Inside a survey boat's stern, an electronics box and a shelf above it stand on the flat plastic bottom of the hull. The bottom must not be drilled. Two of these parts, one on each side, give them their footing.

Along the part, from its middle:
- ±92 mm: the shelf's posts, hexagons 8 mm across flats, with M5 studs 7 mm long.
- ±55 mm: the box's rubber mounts, 15 mm across, with M4 studs 6 mm long.

Posts and mounts start from the same level. Together, box and shelf weigh about 1.6 kg. Set down hard, at 5 g, each part takes 40 N. Some bilge water will lie round it. We need 240 a year.

Since the hull can't be drilled, the footing is bonded down and brings its own threads. One bar per side, not four loose blocks, keeps the four threads at their spacing while the adhesive sets.

The thickness follows from the studs: the longest is 7 mm, so 8 mm keeps it 1 mm off the hull. The threads can then go right through, which is simple to tap.

The bar is 10 mm wide, which leaves 2.5 mm beside the M5 threads, and 200 long, which leaves 5.5 mm beyond the outer ones. The rubber mounts overhang by 2.5 mm a side, above the hull. The bond covers nearly 2,000 mm², so 40 N gives only 0.02 MPa.

I cut the outline by laser from 6061-T6 plate, with 3 mm corners. The tapping holes, 4.2 mm for M5 and 3.3 mm for M4, are too narrow for a clean laser cut through 8 mm, so I drill them. Then I tap the bar and anodise it against the bilge water.

The model, in build123d:

```python
"""Bay rail. Bonded on the hull's bottom, it carries the box's rubber mounts and the shelf's posts."""

from build123d import *

SIDES = (-1, 1)


def both(points):
    """Starboard points with their port twins."""
    return [(side * x, *rest) for x, *rest in points for side in SIDES]


def grid(x, y):
    return both([(x, -y), (x, y)])


BAY_RAIL_X = 65
BAY_RAIL = (10, 200, 8)
POST_Y = 92
BOX_FEET = grid(BAY_RAIL_X, 55)


def plate(size, corner, holes=(), bore=0):
    """A rounded rectangular plate on z = 0 with one size of hole."""
    with BuildPart() as part:
        with BuildSketch():
            RectangleRounded(*size[:2], corner)
            if holes:
                with Locations(*holes):
                    Circle(bore / 2, mode=Mode.SUBTRACT)
        extrude(amount=size[2])
    return part.part


POST_HOLES, BOBBIN_HOLES = [(0, k * POST_Y) for k in SIDES], [(0, y) for x, y in BOX_FEET if x > 0]

with BuildPart() as rail:
    add(plate(BAY_RAIL, 3, POST_HOLES, 5))
    with Locations(*BOBBIN_HOLES):
        Hole(4 / 2)

result = rail.part
```
